This is the upper half of a quadcopter's folding arm; 800,000 a year, one shape for all four corners. Zero is on the pivot's axis at the seam with the lower half, and +x points to the motor.

The arm turns on a 2.5 mm pin under a lug whose face is at z 2.0 mm. Stop walls meet its flanks 2.85 mm either side of the axis. At the seam the lower half is 5.7 wide, with a 9.3 mm collar round the motor and a 3.2 mm channel between them.

The motor, 6 mm across, stands at x 18.7 with its top face at z 5.85. It enters from below, and its 0.8 mm shaft must pass. The propeller's hub starts at z 7.1. Two 0.55 mm leads run from the motor to the pivot and round it.

A blade guard grips a block 5.4 wide, reaching 5.6 beyond the motor's axis. Thrust is 15 g; landings push up with 28 N at the motor.

Splitting the arm at the seam lets the leads be laid in rather than threaded, and both halves come from simple two-part moulds. ABS also takes solvent cement at the joint.

The half-beam has 1.25 mm sides and a 0.95 mm top over the channel. At the pivot a closed sleeve, 4.5 mm across, surrounds the pin with 0.15 mm of play. The leads pass outside it in an open groove, so they never touch the pin.

The motor's cap is bored with slight clearance. Four crush ribs grip the can by 0.08 mm on the diameter, which spares us a tight bore tolerance. A lip with a 4.7 mm opening stops the can and carries the thrust.

Two keys hang 0.5 mm into the lower half's channel, with 0.03 mm clearance each side, and align the halves while the cement sets. Small gussets tie the guard's block to the cap.

The part in build123d (millimetres):

```python
"""Upper half of the arm. Here z = 0 lies 19.2 mm below the seam, on the pivot's axis, so take 19.2 off each height to get the brief's z."""

import math
from functools import cache
from build123d import *

WALL = 0.95
SEAM = 19.2  # where the arm's two halves meet
ARM_LENGTH = 18.7
ARM_WIDTH = 5.7
ARM_TOP = 21.1
ROOT_R = 3.35
CHANNEL = 3.2
KEY_X = 10
SLEEVE_R = 2.25
GROOVE_R = 3.1
GROOVE_MOUTH = 1.9
PIN_D = 2.5
PIN_PLAY = 0.15
LEAD_IN = 0.35
MOTOR_D = 6
MOTOR_TOP = 25.05
SEAT_R, CRUSH_R, CRUSH_ANGLES = MOTOR_D / 2 + 0.03, MOTOR_D / 2 - 0.04, (58, -58, 150, -150)  # four crush ribs grip the can
POD_R = 4.1
CAP_TOP = 26
COLLAR_R = 4.65
DUCT_OUT, DUCT_WIDTH = 4.9, 3.2
GUARD_OUT = 5.6
GUARD_WIDTH = 5.4
GUARD_TOP = 20
ON_FLOOR = (Align.CENTER, Align.CENTER, Align.MIN)


def polar(length, angle):
    return Vector(length, 0).rotate(Axis.Z, angle)


def outline(corners, inset=0, z=0):
    """The lines and arcs of an anticlockwise outline at height z, drawn in by inset."""
    points = [Vector(x, y, z) for x, y, _ in corners]
    ways = [(b - a).normalized() for a, b in zip(points, points[1:] + points[:1])]
    bends = []
    for point, (_, _, radius), before, after in zip(points, corners, ways[-1:] + ways, ways):
        turn = math.atan2(before.cross(after).Z, before.dot(after))
        corner = point + (before + after).rotate(Axis.Z, 90) * (inset / (1 + math.cos(turn)))
        leg = radius and max(radius - math.copysign(1, turn) * inset, 0.3) * math.tan(abs(turn) / 2)
        bends.append((corner - before * leg, before, corner + after * leg))
    edges = []
    for (start, way, end), following in zip(bends, bends[1:] + bends[:1]):
        if start != end:
            edges.append(Edge.make_tangent_arc(start, way, end))
        edges.append(Edge.make_line(end, following[0]))
    return edges


def facet(a, b):
    """The plane, cone or blend between two edges, one above the other."""
    if a.geom_type == GeomType.LINE:
        return Face(Wire.make_polygon([a @ 0, a @ 1, b @ 1, b @ 0]))
    if (a.arc_center - b.arc_center).cross(Vector(0, 0, 1)).length < 1e-7:
        return Face.revolve(Edge.make_line(a @ 0, b @ 0), math.degrees(a.length / a.radius), Axis(a.arc_center, (a % 0).cross(a % 1)))
    return Face.make_surface_from_curves(a, b)


def faceted(corners, *levels):
    """A solid with flat facets through levels of (z, inset)."""
    rings = [outline(corners, inset, z) for z, inset in levels]
    sides = [facet(a, b) for low, high in zip(rings, rings[1:]) for a, b in zip(low, high)]
    return Solid(Shell([Face(Wire(rings[0])), *sides, Face(Wire(rings[-1]))]))


def peg(d, start, end, draft=1):
    """A round boss or core pin, d across at height end and wider toward start."""
    wide = d + 2 * abs(end - start) * math.tan(math.radians(draft))
    low, high = (wide, d) if start < end else (d, wide)
    with BuildPart() as solid:
        with Locations((0, 0, min(start, end))):
            if draft:
                Cone(low / 2, high / 2, abs(end - start), align=ON_FLOOR)
            else:
                Cylinder(d / 2, abs(end - start), align=ON_FLOOR)
    return solid.part


def rib(x0, x1, y0, y1, start, end, draft=1):
    """A block with these sides at height start, which narrows toward end."""
    corners = [(x0, y0, 0), (x1, y0, 0), (x1, y1, 0), (x0, y1, 0)]
    return faceted(corners, (start, 0), (end, abs(end - start) * math.tan(math.radians(draft))))


def turned(*profile):
    """A body of revolution about z, from (r, z) corners."""
    with BuildPart() as solid:
        with BuildSketch(Plane.XZ):
            Polygon(*profile, align=None)
        revolve(axis=Axis.Z)
    return solid.part


def lead_in(d, mouth):
    """The chamfer at the upper end of a bore."""
    return peg(d, mouth, mouth - LEAD_IN, 45)


def beam(face):
    """Half of the beam with its round root, from the seam to its outer face."""
    with BuildPart() as half:
        with BuildSketch(Plane.XY.offset(SEAM)):
            Circle(ROOT_R)
            Rectangle(ARM_LENGTH, ARM_WIDTH, align=(Align.MIN, Align.CENTER))
        extrude(amount=face - SEAM)
        chamfer(half.faces().sort_by(Axis.Z)[-1 if face > SEAM else 0].edges(), 0.25)
    return half.part


def channel(floor, groove_floor):
    """The way for the leads along the beam and round the hub's sleeve, from the seam to these floors"""
    with BuildPart() as way:
        with BuildSketch(Plane.XY.offset(SEAM)):
            Rectangle(ARM_LENGTH, DUCT_WIDTH - 2 * WALL, align=(Align.MIN, Align.CENTER))
            Rectangle(ARM_LENGTH - DUCT_OUT, CHANNEL, align=(Align.MIN, Align.CENTER))
            Rectangle(SLEEVE_R, CHANNEL, align=(Align.MIN, Align.CENTER), mode=Mode.SUBTRACT)
        extrude(amount=floor - SEAM)
        with BuildSketch(Plane.XY.offset(SEAM)):
            Circle(GROOVE_R)
            with Locations((GROOVE_MOUTH, 0)):
                Rectangle(6, 10, align=(Align.MAX, Align.CENTER))
            Circle(SLEEVE_R - 0.02, mode=Mode.SUBTRACT)
        extrude(amount=groove_floor - SEAM)
    return way.part


def guard_boss(face):
    """The block that a clip-on propeller guard grips."""
    corners = [(ARM_LENGTH, -GUARD_WIDTH / 2, 0), (ARM_LENGTH + GUARD_OUT, -GUARD_WIDTH / 2, 1), (ARM_LENGTH + GUARD_OUT, GUARD_WIDTH / 2, 1), (ARM_LENGTH, GUARD_WIDTH / 2, 0)]
    return faceted(corners, (SEAM, 0), (face, 0.1))


@cache
def arm_skin():
    with BuildPart() as skin:
        add(beam(ARM_TOP))
        add(guard_boss(GUARD_TOP - 0.1))
        with Locations((ARM_LENGTH, 0)):
            add(turned((0, SEAM), (COLLAR_R - 0.15, SEAM), (COLLAR_R, SEAM + 0.15), (COLLAR_R - 0.05, GUARD_TOP - 0.2), (POD_R + 0.2, GUARD_TOP), (POD_R + 0.08, CAP_TOP - 0.25), (POD_R - 0.15, CAP_TOP), (0, CAP_TOP)))
        # Gussets over the guard's block
        with BuildSketch(*(Plane.XZ.offset(way * (GUARD_WIDTH / 2 - 0.65)) for way in (1, -1))):
            with Locations((ARM_LENGTH, SEAM)):
                Polygon((2, 0.3), (GUARD_OUT - 0.4, 0.3), (GUARD_OUT - 0.45, 1.2), (3.6, 3.6), (2, 3.6), align=None)
        extrude(amount=WALL / 2, both=True)
        add(keys())
        add(lead_in(PIN_D + PIN_PLAY, ARM_TOP), mode=Mode.SUBTRACT)
    return skin.part


def keys():
    """Two keys that align this half in the lower half's channel"""
    inside = CHANNEL / 2 - 0.03
    key = rib(KEY_X, KEY_X + 2.2, inside - WALL, inside, SEAM, SEAM - 0.5, 3)
    root = rib(KEY_X, KEY_X + 2.2, inside - WALL, inside + 0.5, SEAM, ARM_TOP - 0.5, 0)
    return [key, root, key.mirror(Plane.XZ), root.mirror(Plane.XZ)]


def motor_seat(bottom):
    """The bore for the can from the seam to its bottom, with a lead-in and crush ribs"""
    inward = math.copysign(1, bottom - SEAM)
    with BuildPart() as bore:
        add(peg(2 * SEAT_R, SEAM, bottom, 0.55))
        with Locations(*(polar(CRUSH_R + 0.5, angle) for angle in CRUSH_ANGLES)):
            add(peg(1, SEAM, bottom, 0), mode=Mode.SUBTRACT)
        add(peg(2 * CRUSH_R - 0.1, SEAM, SEAM + inward * 0.8, 28))
    return bore.part


@cache
def arm_room():
    with BuildPart() as room:
        add(channel(ARM_TOP - WALL, ARM_TOP - WALL))
        add(keys(), mode=Mode.SUBTRACT)
        add(peg(PIN_D + PIN_PLAY, SEAM, ARM_TOP, 0))
        with Locations((ARM_LENGTH, 0)):
            add(motor_seat(MOTOR_TOP))
            add(peg(4.7, MOTOR_TOP, CAP_TOP, 0))
    return room.part


with BuildPart() as arm:
    add(arm_skin())
    add(arm_room(), mode=Mode.SUBTRACT)

result = arm.part
```
